The right-hand low-voltage coil of a transformer ends in a copper foil. This part collects the foil's current and takes it to a phase bar.

- Datum: the coil's axis and the foil's lower edge.
- The foil is 690 mm high. Its end lies on a flat 160 mm from the axis, which faces 25° from the front toward the middle phase.
- The phase bar is 75 mm wide, centred 170 mm toward the middle phase. Its flat rear face is 135 mm in front of the axis and runs from 730 to 764 mm up.
- High voltage surrounds the coil: up to 725 mm, stay within 175 mm of the axis.
- An earthed beam lies 795 mm up.
- 1,443 A continuous, 2,020 A at overload, 24 kA for 2 s.
- Both joints are permanent. 300 a year.

One piece of copper, cut from 10 mm plate and bent once, avoids a joint between the upright and the arm.

The upright is 60 mm wide and runs the foil's full height, starting 5 mm below it, so it can be welded to the whole edge. At 600 mm² it carries 2.4 A/mm². Its outer corners lie √(170² + 30²) = 173 mm from the axis, inside the limit.

From 730 mm up, clear of the high-voltage zone, an arm 55 mm high continues sideways. A 25° bend with a 12 mm inside radius brings it parallel to the phase bar, with its front face on the bar's rear face. The arm carries 2.6 A/mm². The two overlap by about 49 × 34 mm, so a brazed joint there sees 0.9 A/mm². The arm's top is at 785 mm, 10 mm under the earthed beam.

The part in FreeCAD (millimetres):

```python
"""Finish lead C. The origin is on the coil's axis at the transformer's floor, 365 mm under the foil's lower edge; the front is toward -y, the middle phase toward -x."""

import FreeCAD as App
import Part
from FreeCAD import Vector

PITCH = 520
COIL_0 = 350
INNER_PACK, MIDDLE_PACK, OUTER_PACK = (137, 144), (152, 158), (166, 172)
DUCT = MIDDLE_PACK[0] - INNER_PACK[1]
INNER_FLAT = INNER_PACK[1] + DUCT / 2
MIDDLE_FLAT = INNER_FLAT + MIDDLE_PACK[1] - MIDDLE_PACK[0]
FINISH_R = MIDDLE_FLAT + OUTER_PACK[1] - OUTER_PACK[0]
LEAD_W, LEAD_T, LEAD_0 = 60, 10, COIL_0 + 10
LEADS_AT = (25, 0, -25)  # degrees from the front, toward +x: a coil's two leads lie one behind the other, and it is turned to its phase bar
BAR_T = 10
TIGHT_BEND = 12
LEG_Y = 140
FINISH_Y = FINISH_R + LEAD_T / 2
ARM_0, FINISH_ARM_TOP, FINISH_ARM_END, FINISH_ARM_Y = 1095, 1150, 338, LEG_Y - BAR_T
UP = Vector(0, 0, 1)


def bearing(angle):
    """Turns +x to so many degrees from the front of a coil, toward its right."""
    return App.Rotation(UP, angle - 90)


def bent(path, t, radius):
    """The section of a strip with one bend along its middle line, with the inside radius of the bend."""
    start, corner, end = path
    a, b = (corner - start).normalize(), (end - corner).normalize()
    # square to each leg, toward the inside of the bend
    na = (b - a * a.dot(b)).normalize()
    nb = (b * a.dot(b) - a).normalize()
    centre = corner + (na + nb) * ((radius + t / 2) / (1 + na.dot(nb)))
    middle = (na + nb).normalize()
    inside = [start + na * (t / 2), *[centre - n * radius for n in (na, middle, nb)], end + nb * (t / 2)]
    outside = [start - na * (t / 2), *[centre - n * (radius + t) for n in (na, middle, nb)], end - nb * (t / 2)]
    edges = [
        Part.LineSegment(inside[0], inside[1]).toShape(),
        Part.Arc(inside[1], inside[2], inside[3]).toShape(),
        Part.LineSegment(inside[3], inside[4]).toShape(),
        Part.LineSegment(inside[4], outside[4]).toShape(),
        Part.LineSegment(outside[4], outside[3]).toShape(),
        Part.Arc(outside[3], outside[2], outside[1]).toShape(),
        Part.LineSegment(outside[1], outside[0]).toShape(),
        Part.LineSegment(outside[0], inside[0]).toShape(),
    ]
    return Part.Face(Part.Wire(edges))


LEFT_LEADS = App.Placement(Vector(0, 0, 0), bearing(LEADS_AT[0]))  # x outward through the left coil's leads, y along them


def lead_plan(r, y):
    """About the left coil's axis: the middle line of a lead that lies at r, from its far edge to where it comes to y."""
    edge = LEFT_LEADS.multVec(Vector(r, -LEAD_W / 2, LEAD_0))
    along = LEFT_LEADS.Rotation.multVec(Vector(0, 1, 0))
    return [edge, edge + along * ((-y - edge.y) / along.y)]


def lead_with_arm(plan, top):
    """A strip that is as long as the coil, and has an arm at its head."""
    lead = bent(plan, LEAD_T, TIGHT_BEND).extrude(UP * (top - LEAD_0))
    below_arm = Part.makeBox(PITCH, PITCH, ARM_0, Vector(0, LEAD_W / 2, 0))
    return lead.cut(below_arm.transformed(LEFT_LEADS.toMatrix()))


def make_finish_lead_a():
    """The left coil's outer lead; its phase bar is silver brazed to the arm"""
    arm_end = Vector(PITCH - FINISH_ARM_END, -FINISH_ARM_Y, LEAD_0)
    return lead_with_arm([*lead_plan(FINISH_Y, FINISH_ARM_Y), arm_end], FINISH_ARM_TOP)


def make_finish_lead_c():
    return make_finish_lead_a().mirror(Vector(0, 0, 0), Vector(1, 0, 0))


result = make_finish_lead_c()
Part.show(result)
```
